In a toy car's gearbox this double gear turns freely on a fixed 2 mm steel pin, taking drive from the motor's pinion and passing it to the next wheel. Along the pin, from the car's middle plane, it has room between walls at 0.8 and 8.2 mm. The motor pinion has 8 teeth from 0.8 to 4.8 mm, on an axis 8.92 mm away; the driven wheel has 30 teeth from 4.8 to 7.4 mm, 9.92 mm away on the other side. Both are acetal, module 0.5, 20 degrees. The pinion's teeth are shifted out by 0.25 module; the driven wheel's are shifted in by as much and thinned by 0.1 mm for backlash. The two stages must reduce 3.5:1 and 3:1. The torque reaches 9 mN m and the speed 3,700 rpm, in grease. Make 400,000 a year.

The ratios give 28 teeth on the large gear and 10 on the small one. Both mates are acetal, so this gear is nylon, PA6: unlike plastics wear each other less. Moulding it in one piece keeps the two sets of teeth true to each other and carries the torque with no joint.

The large teeth run from 1.4 to 3.9 mm, inside the pinion's length. The small ones run on to 7.95 mm, past both faces of the driven wheel, so float never shortens the contact. Ends at 1.1 and 7.95 mm leave 0.55 mm of float between the walls.

The bore is 2.15 mm on the 2 mm pin. A low hub, 4 mm across, takes the thrust at a small radius, where friction costs least. The moulding gate sits there too, in a well 0.6 mm deep, so that its stub cannot rub on the wall.

CAD program (build123d, mm):

```python
"""First cluster."""

import math
from build123d import *

DRAFT = 1  # degrees
RIB_DRAFT = 0.6  # degrees
SIDES = (-1, 1)
GATE_SINK, GATE_ROOM = 0.6, 0.7
CLUSTER_GATE = 0.7
CLUSTER_GATE_AT = (1.5, 0)
MODULE, PRESSURE_ANGLE, BACKLASH, SHIFT = 0.5, 20, 0.1, 0.25
TEETH = [(8, 28), (10, 30), (10, 30)]  # pinion and wheel of each stage from the motor: 31.5 to 1
FIRST_Y = (1.1, 1.4, 3.9, 7.95)  # thrust hub, wheel, pinion, end
GEAR_BORE = 2.15
GEAR_HUB = 4


def slope(degrees):
    return math.tan(math.radians(degrees))


def outline(points, z=0, inset=0):
    """A closed wire at height z through corners (x, y) or (x, y, radius), moved inward by inset."""
    at = [Vector(p[0], p[1], z) for p in points]
    turn = math.copysign(1, sum(a.X * b.Y - a.Y * b.X for a, b in zip(at, at[1:] + at[:1])))
    ends = []
    for k, p in enumerate(at):
        a, b = (p - at[k - 1]).normalized(), (at[(k + 1) % len(at)] - p).normalized()
        p += Vector(-a.Y - b.Y, a.X + b.X) * (turn * inset / (1 + a.dot(b)))
        if len(points[k]) < 3 or not points[k][2]:
            ends.append((p, p, a))
            continue
        radius = max(points[k][2] - inset * turn * math.copysign(1, a.cross(b).Z), 0.2)
        reach = radius * slope(a.get_angle(b) / 2)
        ends.append((p - a * reach, p + b * reach, a))
    edges = []
    for (start, end, way), after in zip(ends, ends[1:] + ends[:1]):
        if start != end:
            edges.append(Edge.make_tangent_arc(start, way, end))
        edges.append(Edge.make_line(end, after[0]))
    return Wire(edges)


def rod(d, start, end, draft=0):
    """A round boss or hole, d across at its start; it narrows toward its end by the draft."""
    way = Vector(end) - Vector(start)
    plane = Plane(start, z_dir=way)
    if draft:
        return Solid.make_cone(d / 2, d / 2 - way.length * slope(draft), way.length, plane)
    return Solid.make_cylinder(d / 2, way.length, plane)


def post(d, at, z0, z1, draft=RIB_DRAFT):
    return rod(d, (*at, z0), (*at, z1), draft)


def turned(points):
    """An outline in radius and z, revolved about z."""
    return Solid.revolve(Plane.XZ * Face(outline(points)), 360, Axis.Z)


def bore(d, z0, z1, lead=0.2):
    """A bore with a lead-in at z0."""
    return turned([(0, z0), (d / 2 + lead, z0), (d / 2, z0 + math.copysign(lead, z1 - z0)), (d / 2, z1), (0, z1)])


def gate_well(gate, at, z):
    """The well round a gate that wide, sunk into the face at z."""
    return post(gate + 2 * GATE_ROOM, at, z, z + GATE_SINK, 20)


def teeth(count, z0, z1):
    """A spur gear whose flanks are arcs through the involute. A wheel is shifted in, thinned by the backlash, and has a tooth on +x; a pinion is shifted out and has a gap there."""
    shift, angle = SHIFT if count < 17 else -SHIFT, math.radians(PRESSURE_ANGLE)
    pitch = MODULE * count / 2
    base, root, tip = pitch * math.cos(angle), pitch + MODULE * (shift - 1.25), pitch + MODULE * (shift + 1)
    involute = lambda r: math.tan(a := math.acos(min(base / r, 1))) - a
    half = lambda r: (MODULE * (math.pi / 2 + 2 * shift * math.tan(angle)) - BACKLASH * (shift < 0)) / (2 * pitch) + involute(pitch) - involute(r)
    start, edges = max(base, root), []
    for k in range(count):
        at = lambda r, side, k=k: Vector(r, 0, z0).rotate(Axis.Z, 360 * (k + (shift > 0) / 2) / count + side * math.degrees(half(r)))
        flank = [start, (start + tip) / 2, tip]
        edges += [Edge.make_three_point_arc(*(at(r, side) for r in flank)) for side in SIDES]
        edges += [Edge.make_line(at(root, side), at(start, side)) for side in SIDES if start > root]
        edges += [Edge.make_line(at(tip, -1), at(tip, 1)), Edge.make_line(at(root, 1), at(root, -1, k + 1))]
    return Solid.extrude(Face(Wire(edges)), (0, 0, z1 - z0))


stage = 0
places = FIRST_Y

hub, wheel, pinion, end = places
with BuildPart() as gear:
    add([post(GEAR_HUB, (0, 0), wheel, hub, DRAFT), teeth(TEETH[stage][1], wheel, pinion), teeth(TEETH[stage + 1][0], pinion, end)])
    add([bore(GEAR_BORE, hub, end), gate_well(CLUSTER_GATE, CLUSTER_GATE_AT, hub)], mode=Mode.SUBTRACT)

result = gear.part
```
